Driven wheel between a servo motor and the hollow input shaft of a robot's main reducer.

Datum: end face of the input shaft, z toward the reducer.
- Shaft: 81.96 mm outside, 58 mm inside, with six M5 threads on a 70 mm circle in its end face.
- A fixed 55 mm cable tube passes through the middle.
- Pinion: module 2, 22 teeth, 20° pressure angle, 88 mm from the shaft's axis, teeth from z = −18 to 4. Ratio 3:1.
- Room: 140 mm across, from z = −16 to 9, screw heads included.
- Peak torque 72 Nm in both directions; 1,300 rpm; in grease.
- The shop can harden gears and grind bores, but not tooth flanks.
- 80 a year.

A ratio of 3:1 and 88 mm between centres give 66 teeth of module 2, 136 mm over the tips. At the 66 mm pitch radius 72 Nm is 1.1 kN; on a 16 mm face that bends the teeth with about 80 MPa. 42CrMo4 is chosen because it can be hobbed first and hardened afterwards.

Hardening moves the teeth a little and the flanks can't be ground. They are therefore cut 0.05 mm thin, and the pair is run in. The bore is ground after hardening.

An 82 mm seat, 3 mm deep, centres the wheel on the shaft. Behind it an 8 mm web takes six M5 screws; 6 × 6 kN × 0.15 × 35 mm = 189 Nm by friction, so no key is needed. Their heads lie in a recess 84 mm across and 5 mm deep, flush with the back, 3 mm short of the room's end. The web's 58 mm bore clears the cable tube by 1.5 mm all round.

The model, in CadQuery:

```python
"""Large spur wheel. The input shaft's end face lies at z = -81 here; z points toward the reducer."""

import math
import cadquery as cq

WHEEL_GAP = 6
BACKLASH = 0.05  # off the teeth of each spur gear, with room for their growth in hardening: the shop grinds no flanks, so each pair is run in
WHEEL_SEAT = 3  # how deep a spur wheel sits on its reducer's shaft
length, shaft, tube = 72, 82, 55
module, teeth, width = 2, 66, 16
floor = 5  # depth of the recess for the screw heads
clearance = 5.5
edge = 0.3


def polar(radius, angle):
    return radius * math.cos(math.radians(angle)), radius * math.sin(math.radians(angle))


def tooth_angle(module, teeth, radius, backlash):
    """Half the angle that a 20 degree involute tooth takes at a radius."""
    involute = lambda a: math.tan(a) - a
    pitch_r, pressure = module * teeth / 2, math.radians(20)
    rolled = math.acos(min(1, pitch_r * math.cos(pressure) / radius))
    return math.degrees((math.pi * module / 2 - backlash) / (2 * pitch_r) + involute(pressure) - involute(rolled))


def gear_sketch(module, teeth, plane):
    pitch_r = module * teeth / 2
    root, tip = pitch_r - 1.25 * module, pitch_r + module
    flank = [(r, tooth_angle(module, teeth, r, BACKLASH)) for r in (root, (root + tip) / 2, tip)]
    sketch = plane
    for k in range(teeth):
        middle = 360 * k / teeth
        rising = [polar(r, middle - a) for r, a in flank]
        falling = [polar(r, middle + a) for r, a in flank[::-1]]
        sketch = sketch.lineTo(*rising[0]) if k else sketch.moveTo(*rising[0])
        sketch = sketch.threePointArc(*rising[1:]).lineTo(*falling[0]).threePointArc(*falling[1:])
    return sketch.close()


high = -length - WHEEL_GAP
low = high - width
recess_r, bore_r, seat_r = shaft / 2 + 1, (tube + 3) / 2, shaft / 2

# Half section of the stepped bore (radius, z)
bore = (
    cq.Workplane("XZ")
    .polyline([
        (0, low),
        (recess_r + edge, low),
        (recess_r, low + edge),
        (recess_r, low + floor),
        (bore_r + edge, low + floor),
        (bore_r, low + floor + edge),
        (bore_r, high - WHEEL_SEAT - edge),
        (bore_r + edge, high - WHEEL_SEAT),
        (seat_r, high - WHEEL_SEAT),
        (seat_r, high - edge),
        (seat_r + edge, high),
        (0, high),
    ])
    .close()
    .revolve(360, (0, 0, 0), (0, 1, 0))
)

wheel = gear_sketch(module, teeth, cq.Workplane("XY", origin=(0, 0, low))).extrude(width).cut(bore)

# Screw holes through the web
wheel = (
    wheel.copyWorkplane(cq.Workplane("XY", origin=(0, 0, high)))
    .polarArray((shaft + tube + 3) / 4, 15, 360, 6)
    .hole(clearance)
)

result = wheel
```
